- Inside each track beam of a mower, a die spring keeps the track tight. One of these sits at each end of the spring, four to a machine: 1,200 a year.
- The spring is 35 mm outside and 17.5 mm inside, and works between 137.5 and 125.5 mm long.
- The beam's bore is 40 mm.
- Behind the rear one, a 10 mm pin crosses the bore on its axis. Behind the front one, a rod pushes with a flat end 17.5 mm across. The same piece should serve both.
- The load is 4.0 kN at rest and 7.8 kN when the track swallows a stone. The front one then slides 12 mm.
- The spring is slid in loose and lies on the bottom of the bore, so it must be picked up blind.
- Surroundings: grease, some damp.

A disc with a spigot and a thin lip round its edge, turned from bar, does all of this. The disc is 39 mm in diameter, which guides it in the 40 mm bore and lets it slide.

The rear seat decides the thickness, because the cross pin supports it only along a line. Half the load, 3.9 kN, acts about 8.4 mm to each side of that line and bends the disc with 33 N m. Eight millimetres of disc, without counting the spigot or the lip, then sees 79 MPa; the lip's edge, which stands farther out, sees 124 MPa. S355 bears that easily. The front seat, pushed over a round face, has less to do.

The spigot is 17 mm in diameter and 20 mm long, 0.5 mm under the spring's bore. A loose spring lies 2.5 mm below centre and the seat itself 0.5 mm, so the spigot must lift it by 2 mm. Its 3 mm chamfer catches the coil and does so, as long as the loose seat stays upright. A plain disc would not: its centre of gravity would lie 8.3 mm from its back and its rim would end at 7.5 mm, and at only 39.5 mm from corner to corner it would tip forward onto its spigot in the 40 mm bore.

The lip therefore carries the rim 6 mm farther forward, round the end of the spring. The rim now ends at 13.5 mm, well past the centre of gravity at 8.4 mm, so the seat stands by itself. It measures 40.9 mm from corner to corner, so it cannot fall over: the spring's weight can lean it forward by 5.4 degrees at most, and the spigot's tip still enters the coil. The lip is 36 mm inside, which leaves 0.5 mm round the spring. By the time the spring reaches it, the spigot has centred the coil to within 0.25 mm. Zinc plating protects it without thickening the fit much.

CAD program (build123d, mm):

```python
"""Spring seat."""

import math
from functools import cache
from build123d import *

def sin(degrees):
    return math.sin(math.radians(degrees))


def cos(degrees):
    return math.cos(math.radians(degrees))


SLIDE_D = 39
SEAT_T = 8
SPRING_BORE = 17.5
SEAT_LIP = (36, 6)  # inside diameter and height; it lengthens the rim, so that a loose seat cannot tip over in the bore
SPRING_SEAT = [(0, 0), (SLIDE_D, 0, -1), (SLIDE_D, SEAT_T + SEAT_LIP[1], -0.5), (SEAT_LIP[0], SEAT_T + SEAT_LIP[1], -0.5), (SEAT_LIP[0], SEAT_T), (SPRING_BORE - 0.5, SEAT_T), (SPRING_BORE - 0.5, SEAT_T + 20, -3), (0, SEAT_T + 20)]


def runs(points, radii, closed=False):
    """The straights (start, end) and arcs (start, middle, end) of a line through points whose corners are rounded, or chamfered where the radius is negative."""
    points, corners = [Vector(p) for p in points], []
    for k, (p, r) in enumerate(zip(points, radii)):
        if not r or not closed and k in (0, len(points) - 1):
            corners.append((p,))
            continue
        back, on = (points[k - 1] - p).normalized(), (points[(k + 1) % len(points)] - p).normalized()
        half = back.get_angle(on) / 2
        reach = -r if r < 0 else r * cos(half) / sin(half)
        middle = [p + (back + on).normalized() * (r / sin(half) - r)] if r > 0 else []
        corners.append((p + back * reach, *middle, p + on * reach))
    found = []
    for here, then in zip(corners, corners[1:] + corners[:1] if closed else corners[1:]):
        found += [here] * (len(here) > 1) + [(here[-1], then[0])] * ((then[0] - here[-1]).length > 1e-6)
    return found


def line(points, radii, closed=False):
    return Wire([Edge.make_line(*run) if len(run) == 2 else Edge.make_three_point_arc(*run) for run in runs(points, radii, closed)])


def outline(corners):
    """A flat face from its corners (x, y) or (x, y, radius)."""
    if sum(a[0] * b[1] - a[1] * b[0] for a, b in zip(corners, corners[1:] + corners[:1])) < 0:
        corners = corners[::-1]
    return Face(line([c[:2] for c in corners], [c[2] if len(c) > 2 else 0 for c in corners], closed=True))


def turned(profile, place=Location(), mode=Mode.ADD):
    revolve(place * (Plane.XZ * outline([(c[0] / 2, *c[1:]) for c in profile])), Axis.Z.located(place), mode=mode)


@cache
def make_spring_seat():
    with BuildPart() as seat:
        turned(SPRING_SEAT)
    return seat.part


result = make_spring_seat()
```
